Wanted: the fastener that keeps a lopper's blade plate on its main pivot, and that lets the assembler set how stiffly the plate turns.

The plate is hardened steel, 3.8 mm thick, with a 32 mm hole. It turns 44° on a 31.7 mm post of glass-filled polyamide. Take the plate's outer face as datum: the post ends 0.1 mm below it. In the post's axis is a blind M8 hole, tapped 15.9 mm deep and drilled 17.8 mm deep from the post's end. We will tap it to whichever hand you choose.

The post carries the cutting force, so you see only end thrust and the plate's friction. In every cut that friction drags your part anticlockwise, seen from outside. Thread-locker will be used.

Assembly is with a flat screwdriver. The tool gets wet. We need 150,000 a year.

An anticlockwise drag undoes a right-hand thread, so this M8 is left-handed and each cut tends to tighten it.

The head has to span the 32 mm hole and still hold the plate. At 37 mm it reaches 2.5 mm past the hole's edge. Its flat underside rests on the plate and not on the post, which ends 0.1 mm lower, so turning the screw sets the drag.

Cold heading suits the number needed: C10C steel, thread rolled, then zinc-plated against the wet. The wire must be thicker than the shank, though: the head holds 3.4 cm³, which is 84 mm of 7.2 mm wire or nearly twelve diameters, and two blows upset only about four and a half. From 14 mm wire the head takes 22 mm, 1.6 diameters, and the shank is extruded down in steps first. The head is a dome, 4.5 mm high at the centre and 2 mm at the rim. A slot 2 mm wide and 2 mm deep leaves 2.5 mm of metal under it and runs out before the rim.

The shank is 14 mm long, inside the tapped depth. Its thread stops 1.9 mm short of the head, where rolling leaves a 7.2 mm neck. That gives about 12 mm of thread in the plastic, one and a half diameters.

CAD program (CadQuery, mm):

```python
"""Main screw."""

import math

import cadquery as cq

MAIN_HOLE_D = 32
THREAD_D, PITCH, SCREW_LONG = 8, 1.25, 14  # ISO metric M8
NECK_D, NECK_LONG = THREAD_D - 0.65 * PITCH, 1.5 * PITCH  # the blank that rolling leaves under the head
HEAD_LAP, HEAD_HIGH, HEAD_RIM, HEAD_ROUND, BREAK = 2.5, 4.5, 2, 0.8, 0.2  # a head covers this much of the plate round its hole
SLOT_WIDE, SLOT_DEEP = 2, 2  # takes an ISO 2380 screwdriver blade
FAR = 200


def screw_section(hole_d):  # half of a screw with a wide domed head
    head_r = hole_d / 2 + HEAD_LAP
    rise = HEAD_HIGH - HEAD_RIM
    dome_r = (head_r**2 + rise**2) / (2 * rise)
    dome_mid = (head_r / 2, HEAD_HIGH - dome_r + math.sqrt(dome_r**2 - (head_r / 2) ** 2))
    return (
        cq.Workplane("XZ")
        .moveTo(0, HEAD_HIGH)
        .lineTo(0, -SCREW_LONG)
        .lineTo(THREAD_D / 2, -SCREW_LONG)
        .lineTo(THREAD_D / 2, -NECK_LONG)
        .lineTo(NECK_D / 2, -NECK_LONG)
        .lineTo(NECK_D / 2, 0)
        .lineTo(head_r, 0)
        .lineTo(head_r, HEAD_RIM)
        .threePointArc(dome_mid, (0, HEAD_HIGH))
        .close()
    )


hole_d = MAIN_HOLE_D

screw = screw_section(hole_d).revolve(360, (0, 0, 0), (0, 1, 0))

# the head's rim, then its underside at the rim and at the neck, then the screw's tip
screw = screw.edges(cq.selectors.NearestToPointSelector((0, 0, HEAD_RIM))).fillet(HEAD_ROUND)
screw = screw.edges(cq.selectors.BoxSelector((-1, -1, -0.1), (1, 1, 0.1))).fillet(BREAK)
screw = screw.faces("<Z").edges().chamfer(BREAK)

slot = (
    cq.Workplane("XY", origin=(0, 0, HEAD_HIGH - SLOT_DEEP))
    .rect(FAR, SLOT_WIDE)
    .extrude(HEAD_HIGH)
)

result = screw.cut(slot)
```
